- Beam of a belt-driven linear axis, 340 mm between its two end housings. 300 a year, indoors.
- Datum: underside and middle plane.
- Holds two 10 mm steel guide rods along its full length, axes at ±22.5 mm, 49.5 mm up. Rollers grip them from outside: their rims reach in to ±26 mm between heights 42.5 and 56.5.
- A roller presses down with up to 265 N or pulls up with 190 N.
- A 25 mm belt runs above at height 56. Its anchor, 29.4 mm wide, reaches down to 49.3 and travels along the rail. The belt returns between heights 14.9 and 18.7.
- The carriage passes over at height 58.4. Beyond ±29 mm its sides reach down to 40.5.
- Each housing is held by M5 screws along the rail at (±9, 41.5) and (0, 9.4).
- Feet hang on M5 square nuts, 8 x 8 x 4 mm, at ±15 mm. Switches need M3 square nuts in the flanks.

Rod seats, belt channel and nut slots run along the rail's whole length, so one extruded section in 6063-T6 does nearly all the work. Only the ends are milled and tapped.

The rods are laid in from the side and the lips rolled shut. The lips end at ±24.7 mm, 2.2 mm outside the rod's axis, and so overhang the rod by 0.5 mm above and below. That holds it against the 190 N pull and leaves 1.3 mm to the rollers' rims.

The top channel is 32 mm wide, 1.3 mm clear on each side of the belt's anchor, with its floor at 46.2 mm. The belt returns through the closed hollow, which also keeps the section light. Screw ports open into the hollow and are threaded M5 for 14 mm.

Two slots underneath take the feet's nuts behind 2 mm lips. Each flank has a narrow M3 slot and a larger M5 one. The rail's top, at 57.5 mm, clears the carriage by 0.9 mm.

The part in CadQuery (millimetres):

```python
"""Lower rail."""

from math import cos, sin, tan
import cadquery as cq

TAP_DRILL = {3: 2.5, 4: 3.3, 5: 4.2, 6: 5.0, 8: 6.8}
CLEARANCE = {3: 3.4, 4: 4.5, 5: 5.5, 6: 6.6}
SQUARE_NUT_W, SQUARE_NUT_H = 8.0, 4.0  # DIN 557 M5
SLOT_SCREW, SLOT_LIP, SLOT_PLAY, SLOT_DEPTH = 5, 2.0, 0.4, 7.4
FLUTE_PITCH, FLUTE_R, FLUTE_DEPTH = 1.5, 1.5, 0.12
LIP_GROOVE = 0.8  # left by the roll that shuts the bottom lip
PORT_THREAD = 14.0
SCALLOP_DEPTH = 1.1

width = 60.0

# Rail; half of its outline, below the lips and between them, and of its hollow as (y, z, corner radius)
rail_l, rail_h = 340.0, 57.5
rod_d, rod_y, rod_z = 10.0, 22.5, 49.5
lip_y, lip_r, lip_groove_z = 24.7, 2.5, 43.4
shoulder = [(width / 2, 0, 0.5), (width / 2, 39.3, 0.5), (27.8, 39.8, 0.5), (27.3, 41.2, 0.5), (lip_y, 41.5, 0.5)]
channel = [(16, rail_h, 4), (16, 46.2, 1.5)]
hollow = [(4.2, 13.4, 3.5), (4.2, 2.4, 1), (8.6, 2.4, 1), (8.6, 9.6, 1.5), (22.3, 9.6, 1), (22.3, 12.3, 1), (26.8, 12.3, 1), (26.8, 30.4, 1), (23.8, 30.4, 1),
          (23.8, 39, 1), (21.2, 42.2, 2), (17, 44.2, 2), (13.3, 44.2, 1), (13.3, 37.3, 3.8), (4.7, 37.3, 3.8), (4.7, 44.2, 1)]
side_slots = [(35.6, 3.2, 1.4, 5.7, 4.0), (5.8, 5.3, 1.6, 8.3, 5.5)]  # z, mouth, lip, chamber height, depth: for DIN 562 nuts M3 and M5
flank_z, flank_flutes = 18.5, 10
slot_y, ports, port_screw = 15.0, [(-9, 41.5), (9, 41.5), (0, 9.4)], 5


def outline(corners):
    """A closed wire through corners (a, b) or (a, b, radius)."""
    points = [cq.Vector(*c[:2]) for c in corners]
    path = cq.Workplane("XY")
    for k, (here, corner) in enumerate(zip(points, corners)):
        back = (points[k - 1] - here).normalized()
        ahead = (points[(k + 1) % len(points)] - here).normalized()
        radius, half = sum(corner[2:]), back.getAngle(ahead) / 2
        start = here + back * (radius / tan(half))
        path = path.lineTo(start.x, start.y) if k else path.moveTo(start.x, start.y)
        if radius:
            middle = here + (back + ahead).normalized() * (radius / sin(half) - radius)
            stop = here + ahead * (radius / tan(half))
            path = path.threePointArc((middle.x, middle.y), (stop.x, stop.y))
    return path.close().val()


def rounded(w, h, radius):
    """A centred rectangle with rounded corners."""
    return outline([(a * w / 2, b * h / 2, radius) for a, b in ((-1, -1), (1, -1), (1, 1), (-1, 1))])


def both_halves(half):
    return half + [(-a, *rest) for a, *rest in reversed(half)]


def both_sides(y, z):
    return [(-y, z), (y, z)]


half = width / 2
groove = [(lip_y, lip_groove_z - LIP_GROOVE), (lip_y - LIP_GROOVE, lip_groove_z), (lip_y, lip_groove_z + LIP_GROOVE)]
lips = groove + [(lip_y, rail_h, lip_r)]

section = (
    cq.Sketch()
    .face(outline(both_halves(shoulder + lips + channel)))
    .face(outline(both_halves(hollow)), mode="s")
    .push(both_sides(rod_y, rod_z))
    .circle(rod_d / 2, mode="s")
    .reset()
)

# the hollow, fluted flank
flank_w = flank_flutes * FLUTE_PITCH
flank_r = (flank_w ** 2 / 4 + SCALLOP_DEPTH ** 2) / (2 * SCALLOP_DEPTH)
flank_y = half - SCALLOP_DEPTH + flank_r
flute_step = FLUTE_PITCH / flank_r
flute_at = flank_r + FLUTE_DEPTH - FLUTE_R
flutes = []
for k in range(flank_flutes):
    angle = (k - (flank_flutes - 1) / 2) * flute_step
    flutes += both_sides(flank_y - flute_at * cos(angle), flank_z + flute_at * sin(angle))
section = (
    section.push(both_sides(flank_y, flank_z))
    .circle(flank_r, mode="s")
    .reset()
    .push(flutes)
    .circle(FLUTE_R, mode="s")
    .reset()
)

for z, mouth, lip, chamber, depth in side_slots:  # for limit switches and brackets
    section = (
        section.push(both_sides(half, z))
        .rect(2 * depth, mouth, mode="s")
        .reset()
        .push(both_sides(half - (depth + lip) / 2, z))
        .face(rounded(depth - lip, chamber, 0.4), mode="s")
        .reset()
    )

nut_h = SQUARE_NUT_H + SLOT_PLAY
section = (
    section.push(both_sides(slot_y, 0))
    .face(rounded(CLEARANCE[SLOT_SCREW], 2 * SLOT_DEPTH, 0.4), mode="s")
    .reset()
    .push(both_sides(slot_y, SLOT_LIP + nut_h / 2))
    .rect(SQUARE_NUT_W + SLOT_PLAY, nut_h, mode="s")
    .reset()
)

# screw ports, open toward the hollow
section = (
    section.push(ports)
    .circle(TAP_DRILL[port_screw] / 2, mode="s")
    .reset()
    .push([(y, z - port_screw / 2 if y else z + port_screw / 2) for y, z in ports])
    .rect(TAP_DRILL[port_screw] / 2, port_screw, mode="s")
    .reset()
)

result = cq.Workplane("YZ").workplane(offset=-rail_l / 2).placeSketch(section).extrude(rail_l)
for x in (-rail_l / 2, rail_l / 2 - PORT_THREAD):
    threads = cq.Workplane("YZ").workplane(offset=x).pushPoints(ports).circle(port_screw / 2).extrude(PORT_THREAD)
    result = result.cut(threads)
```
